On each side of a field robot, one part carries the guide and the electric cylinder that raise its pickup box. Take the guide's axis as zero, x outboard and y forward. Two steel frame tubes, 40 mm wide, run along x from -170 to 30; their facing sides are at y = -170 and 70, and the part hangs from their undersides. The guide has a 70 mm spigot and four M8 screws on a 90 mm circle, at 45°. The cylinder stands at (-80, -115) with a 40 mm spigot and four M8 screws at ±36. Both sit on top and are screwed from above. The cylinder pulls or pushes with up to 1,200 N. The other side of the robot is a mirror image. 40 are needed a year.

Everything here lies in one plane, so a flat laser-cut plate does the job. It is S355, 8 mm thick, which gives the M8 screws a full diameter of thread.

It measures 198 x 296 mm. In y it runs from -198 to 98, so it laps 28 mm under each tube for the welds. The spigot holes are 0.4 mm over size, at 70.4 and 40.4, and locate both units.

The cylinder sits 55 mm from one tube and 185 from the other. That gives 1,200 x 55 x 185 / 240 = 51 N m, and across its hole about 30 MPa.

All holes and threads go right through, so the same plate turned over serves the other side.

The model, in CadQuery:

```python
"""Lift plate. About the guide's axis; z = 0 is the middle of its thickness."""

import cadquery as cq

LIFT_BAY_Y = (95, 375)
LIFT_PLATE = 8
POST_AT = (580, 285)
GUIDE_D = 70
GUIDE_FLANGE = 110
GUIDE_PCD = 90
LIFT_AT = (500, 170)

cylinder = (LIFT_AT[0] - POST_AT[0], LIFT_AT[1] - POST_AT[1])
x = (cylinder[0] - 60, GUIDE_FLANGE / 2 + 3)
y = (LIFT_BAY_Y[0] - POST_AT[1] - 8, LIFT_BAY_Y[1] - POST_AT[1] + 8)

result = (
    cq.Workplane("XY")
    .box(x[1] - x[0], y[1] - y[0], LIFT_PLATE)
    .edges("|Z")
    .fillet(10)
    .translate(((x[0] + x[1]) / 2, (y[0] + y[1]) / 2, 0))
    .faces(">Z")
    .workplane(origin=(0, 0, 0))
    .hole(GUIDE_D + 0.4)
    .polarArray(GUIDE_PCD / 2, 45, 360, 4)
    .hole(8)
    .center(*cylinder)
    .hole(40.4)
    .rarray(2 * 36, 2 * 36, 2, 2)
    .hole(8)
)
```
